A spring-closed brake on a robot joint's rotor needs a magnet body that also holds the rotor's rear bearing. Datum is its front face, seated in a housing of 93 mm bore with four M2.5 threads on an 88 mm circle, from 15 degrees. The bearing, 52 mm outside and 7 mm wide, starts at the datum and must slide; behind it a 51.6 × 46 mm wave washer works at 2 mm height with 235 N. A potted coil measures 71.3 × 59.1 × 7.7 mm. The armature's face is at 10.7 mm when the brake is closed and must move 0.2 mm forward against four 5 mm springs of 31 N, which work at 7.5 mm length. Springs stand at 45 degrees and every 90, and three M2.5 posts at 60 and every 120, all on a 78.8 mm circle. A 44 mm sleeve turns in the middle. Motor leads pass at 0 degrees outside radius 46 mm, and the coil's leads leave at 90. Dry; 500 a year.

The body is the magnet's iron, so it is mild steel, nickel plated against rust. Bearing seat and 92.98 mm rim are turned in one chucking, which keeps the rotor central.

The coil groove, 71.4 by 59 mm and 8 mm deep, leaves a 2.5 mm floor. Pulling 124 N across pole faces of about 1,070 and 1,550 mm² takes some 0.45 mWb. Through the floor's π × 59 × 2.5 = 463 mm² that is 1.0 T, which mild steel carries easily.

The inner pole stands 0.05 mm back, so the armature cannot seal against it and stick. Spring pockets 7.3 mm deep leave each spring its 7.5 mm with the brake closed. The bearing seat is 52.02 mm, for sliding, and 9 mm deep to include the washer.

The flange is only 3.5 mm thick, with scallops above its screws for heads and driver. It is notched at 0 degrees for the motor leads, and a slot lets the coil's leads out.

CAD program (CadQuery, mm):

```python
"""Brake body."""

import math
import cadquery as cq

PILOT_PLAY = 0.02  # off the rim, which centres the rotor in the housing; fine turned to IT7, so the tightest pair is 0.015 over, and its screws draw it home
FLOAT_PLAY = 0.02  # in the seats where a bearing's outer ring slides, G6
EDGE = 0.3
LEAD_IN = 0.5
PITCH = {2.5: 0.45, 3: 0.5, 4: 0.7}
CLEARANCE = {2.5: 2.9, 3: 3.4, 4: 4.3}  # ISO 273
MOUTH = 0.2  # countersink at a hole's mouth


def spaced(count, *firsts):
    """Angles of one or more even patterns."""
    return sorted((first + k * 360 / count) % 360 for first in firsts for k in range(count))


def on_circle(diameter, angles):
    return [(diameter / 2 * math.cos(math.radians(a)), diameter / 2 * math.sin(math.radians(a))) for a in angles]


BRAKE_PILOT_D = 93
BEARING_D, BEARING_W = 52, 7  # ISO 15, 61808
PRELOAD_H = 2
BRAKE_D, BRAKE_L, BRAKE_FLANGE, BRAKE_BORE = 86, 10.5, 3.5, 46
COIL_D, COIL_BORE, COIL_DEPTH = 71.4, 59, 8
POLE_RELIEF = 0.05  # the inner pole stands back, so that the armature never sticks to it
BRAKE_PCD = 88
BRAKE_SCREWS = spaced(4, 15)
SCALLOP_D = 6
POST_PCD = 78.8
POSTS = spaced(3, 60)
POST_THREAD = 5.3
SPRINGS = spaced(4, 45)
SPRING_POCKET_D, SPRING_POCKET = 5.3, 7.3
LEAD_SLOT_ANGLE, LEAD_SLOT_W, LEAD_SLOT = 90, 4, 5
LEAD_SLOT_REACH = 14
WIRE_NOTCH_R, WIRE_NOTCH_AT = 9, 52.3
COIL_MIDDLE_D = (COIL_D + COIL_BORE) / 2
BRAKE_SHAPE = (
    [(BRAKE_PILOT_D - PILOT_PLAY, 0, LEAD_IN), (BRAKE_PILOT_D - PILOT_PLAY, BRAKE_FLANGE, EDGE), (BRAKE_D, BRAKE_FLANGE), (BRAKE_D, BRAKE_L, 0.2)],
    [(BEARING_D + FLOAT_PLAY, 0, LEAD_IN), (BEARING_D + FLOAT_PLAY, BEARING_W + PRELOAD_H), (BRAKE_BORE, BEARING_W + PRELOAD_H), (BRAKE_BORE, BRAKE_L - POLE_RELIEF, EDGE),
     (COIL_MIDDLE_D, BRAKE_L - POLE_RELIEF), (COIL_MIDDLE_D, BRAKE_L)])


def chamfered(outside, inside):
    """Outline of a turned shape as (radius, z), with its chamfers worked in."""
    corners = [(cq.Vector(d / 2, z), rest) for d, z, *rest in (*outside, *reversed(inside))]
    points = []
    for k, (at, rest) in enumerate(corners):
        neighbours = corners[k - 1][0], corners[(k + 1) % len(corners)][0]
        points += [at + (other - at).normalized() * rest[0] for other in neighbours] if rest else [at]
    return [(p.x, p.y) for p in points]


def hole_ends(size, depth):
    """Tap drill, and how deep its full diameter goes, for a blind thread."""
    return round(size - PITCH[size], 2), depth + 2 * PITCH[size]


def threaded_hole(d, depth, mouth=MOUTH):
    """A blind thread that points to -z, with a countersunk mouth; it ends in its tap drill's hole and point."""
    core, drilled = hole_ends(d, depth)
    points = [(0, 0), (d / 2 + mouth, 0), (d / 2, -mouth), (d / 2, -depth),
              (core / 2, -depth), (core / 2, -drilled), (0, -drilled - core / 2 * math.tan(math.radians(20)))]
    return cq.Workplane("XZ").polyline(points).close().revolve(360, (0, 0), (0, 1)).val()


coil_groove = (
    cq.Workplane("XY", origin=(0, 0, BRAKE_L - COIL_DEPTH))
    .circle(COIL_D / 2)
    .circle(COIL_BORE / 2)
    .extrude(COIL_DEPTH)
)
post_hole = threaded_hole(2.5, POST_THREAD)

body = (
    cq.Workplane("XZ")
    .polyline(chamfered(*BRAKE_SHAPE))
    .close()
    .revolve(360, (0, 0), (0, 1))
    .cut(coil_groove)
)

result = (
    body.copyWorkplane(cq.Workplane("XY", origin=(0, 0, BRAKE_L)))
    .pushPoints(on_circle(POST_PCD, SPRINGS))
    .hole(SPRING_POCKET_D, SPRING_POCKET)
    .pushPoints(on_circle(POST_PCD, POSTS))
    .cutEach(lambda loc: post_hole.moved(loc), True)
    .pushPoints(on_circle(BRAKE_PCD, BRAKE_SCREWS))
    .hole(SCALLOP_D, BRAKE_L - BRAKE_FLANGE)
    .pushPoints(on_circle(BRAKE_PCD, BRAKE_SCREWS))
    .hole(CLEARANCE[2.5])
    .pushPoints(on_circle(COIL_MIDDLE_D + LEAD_SLOT_REACH, [LEAD_SLOT_ANGLE]))
    .slot2D(LEAD_SLOT_REACH + LEAD_SLOT_W, LEAD_SLOT_W, LEAD_SLOT_ANGLE)
    .cutBlind(-LEAD_SLOT)
    .pushPoints([(WIRE_NOTCH_AT, 0)])
    .hole(2 * WIRE_NOTCH_R)
)
```
